Two air cylinders that open the latches of a winding machine each stand 30 mm off a steel end plate, so that a spanner can reach the flats on the piston rod, 2 to 7 mm in front of the cylinder. Four spacers bridge that gap, one round each M5 screw that runs through the cylinder into the plate on a 32.5 mm square; the cylinder's aluminium face is 47 mm square, so its sides lie 7.25 mm from each screw's axis. A spacer must bear its screw's clamping force, up to 7 kN, and keep the cylinder in line with a rod that slides through the plate; it sits in the open among scraps of wire, and 800 a year are needed.

Four separate sleeves leave the gap open from all sides for the spanner, where a solid block would close it. Each is drilled and parted from 10 mm bright bar, so the outside needs no cutting.

The 5.5 mm bore passes the M5 screw freely. The length is 30 mm, and all four must match, because a short one would tip the cylinder and make its rod bind in the plate.

The outside follows from the clamping force. At 10 mm the ring has 54.8 mm², so 7,000 / 54.8 = 128 N/mm², below the 190 N/mm² at which 304 begins to yield. At 8 mm it would have 26.5 mm² and see 264 N/mm², and the sleeve would shorten and let the screw go slack. At 10 mm it also stays within the cylinder's face.

Stainless steel needs no coating here, so the ends stay bare and flat.

The part in CadQuery (millimetres):

```python
"""Cylinder standoff."""

import cadquery as cq

STANDOFF_L = 30
CLEAR = {3: 3.4, 4: 4.5, 5: 5.5, 6: 6.6, 8: 9, 10: 11, 12: 13.5}


def sleeve(outside, inside, length):
    return cq.Workplane("XY").circle(outside / 2).circle(inside / 2).extrude(length)


result = sleeve(10, CLEAR[5], STANDOFF_L)
```
